Clamps a crawler's front wheel to its shaft under one M4 screw and closes off the stepped middle of the wheel, where rags in the sewage would catch. Going inward from the hub's outer face, there is a boss 22 mm across and 4 mm high, then a shoulder 44 mm across and 3 mm high, then a flat plate; the shaft's threaded end lies 0.3 mm below the face. Free-turning rollers begin 42 mm from the axle. Two go on each crawler, 60 a year.

Only the hub's outer face may take the clamping force, so every other surface of the cap keeps its distance. The skirt ends 0.2 mm above the plate and the inner step 0.3 mm above the shoulder.

A 22.1 mm bore centres the cap on the boss, and a 45 mm pocket clears the shoulder. Outside it is 69 mm across, which leaves more than 7 mm to the rollers. From a nearly flat crown 48 mm across it slopes down to the rim, with an 8 mm radius between, so that rags slide off.

It is turned from 6061-T6 and anodised. The outside ends in a short straight rim, by which a collet holds the part for its second side.

Under the screw's head 2 mm of metal remain. The cap is only 3 mm high there, so the rounded head stands 1.2 mm proud in its shallow counterbore.

The model, in build123d:

```python
"""Front cap."""

from build123d import *

OMNI_Y = 53
CLEAR = {2: 2.4, 2.5: 2.9, 3: 3.4, 4: 4.5, 5: 5.5}
EDGE = 0.4
FRONT_HUB_Y = 65
OMNI_T = 5
OMNI_DOME = 44
OMNI_DOME_H = 8
OMNI_BOSS = 22
OMNI_END = FRONT_HUB_Y - OMNI_Y
FRONT_CAP_D, FRONT_CAP_CROWN, FRONT_CAP_SKIRT = 69, 48, OMNI_END - OMNI_T - 0.2
FRONT_CAP_H, FRONT_CAP_EDGE_H = 3, 1  # above the hub's face
FRONT_CAP_LAND = 2.5  # straight rim for the collet
CAP_FLOOR, CAP_WELL = 2, 8.5  # metal under the wheel screw's head, and its counterbore


def shape(corners):
    """A closed outline through (x, y) or (x, y, corner radius)."""
    with BuildSketch() as sketch:
        with BuildLine():
            Polyline(*[c[:2] for c in corners], close=True)
        make_face()
        for x, y, *radius in corners:
            if radius and radius[0]:
                fillet(sketch.vertices().sort_by_distance((x, y, 0))[0], radius[0])
    return sketch.sketch


def section(corners):
    """The half section (radius, z) of a round piece, ready to revolve about z."""
    return Plane.XZ * shape(corners)


FRONT_CAP_OUTSIDE = [(CAP_WELL / 2, FRONT_CAP_H), (FRONT_CAP_CROWN / 2, FRONT_CAP_EDGE_H, 8), (FRONT_CAP_D / 2, FRONT_CAP_LAND - FRONT_CAP_SKIRT, 1), (FRONT_CAP_D / 2, -FRONT_CAP_SKIRT)]
FRONT_CAP_PILOT_R, FRONT_CAP_STEP = OMNI_BOSS / 2 + 0.05, OMNI_DOME_H - OMNI_END + 0.3
FRONT_CAP_INSIDE = [(OMNI_DOME / 2 + 0.5, -FRONT_CAP_SKIRT), (OMNI_DOME / 2 + 0.5, FRONT_CAP_STEP), (FRONT_CAP_PILOT_R + EDGE, FRONT_CAP_STEP),
                    (FRONT_CAP_PILOT_R, FRONT_CAP_STEP + EDGE), (FRONT_CAP_PILOT_R, 0)]
outside = FRONT_CAP_OUTSIDE
inside = FRONT_CAP_INSIDE

with BuildPart() as cap:
    revolve(section([(0, outside[0][1]), *outside, *inside, (0, 0)]), Axis.Z)
    with Locations((0, 0, outside[0][1])):
        CounterBoreHole(CLEAR[4] / 2, CAP_WELL / 2, outside[0][1] - CAP_FLOOR)

result = cap.part
```
